- Closes one long side of a benchtop cabinet that holds 230 V parts and a backing pump. It comes off for pump service, at intervals of 8,000 hours or more.
- Heights are from the bench, lengths from mid-depth, in mm.
- End panels: outer faces at ±292.5. Their side flanges, 24 deep, have M5 threads at ±283.5, at heights 29 and 281.
- Tray: its side wall, from height 16.5 to 34.5, is flush with those flanges.
- Lid: the lower edge of its skirt is at height 297.2.
- No finger may get in at any edge. The cover carries nothing but itself and its earth stud.
- Earth: a lead from the tray pushes onto a tab on an M4 weld stud, 12 long, on the cover's inner face at mid-depth and height 120.
- It is in view and stands in a dry room at 5 to 35 °C.
- Two per cabinet, 600 a year.

A cover that carries no load and already has a frame behind it can be a flat plate. The end panels back its short edges and the tray wall its lower edge, so I fold nothing. It is lasered from 1.2 mm DC01 and powder coated.

The earth stud is welded on before coating and masked, because powder would insulate the lead. Without that lead, a loose mains wire could make the whole plate live, so it goes back on its tab before the cover is screwed on. The program below draws the plate without the stud.

The plate is 584 × 277.5 mm and stops 0.5 mm inside each end panel, so it does not stick out at the front or rear. Its lower edge, at height 18, overlaps the tray wall by 16.5 mm. The upper edge leaves 1.7 mm to the lid's skirt: the lid lifts off without rubbing, and no finger fits in.

Four 5.5 mm holes take the M5 screws with 0.25 mm of play all round. At 584 × 277.5 × 1.2 mm the plate weighs 1.5 kg, light enough for one person to hold while turning the screws.

The part in FreeCAD (millimetres):

```python
"""Side cover."""

import FreeCAD as App
import Part
from FreeCAD import Vector

DEPTH = 585
SKIN = 1.2
SET_BACK = 0.5
COVER_Z = (18, 295.5)
SCREW_IN = 9
SIDE_SCREW_Z = (29, 281)
CLEAR = {2.5: 2.9, 3: 3.4, 4: 4.5, 5: 5.5, 6: 6.6}


def holes(shape, places, d):
    return shape.cut([Part.makeCylinder(d / 2, SKIN + 2, Vector(x, y, -1)) for x, y in places])


low, high = COVER_Z
width = DEPTH - 2 * SET_BACK
part = Part.makeBox(width, high - low, SKIN, Vector(-width / 2, low, 0))
part = part.makeFillet(1, [e for e in part.Edges if e.BoundBox.ZLength > SKIN / 2])
part = holes(part, [(s * (DEPTH / 2 - SCREW_IN), z) for s in (-1, 1) for z in SIDE_SCREW_Z], CLEAR[5])

result = part
Part.show(result)
```
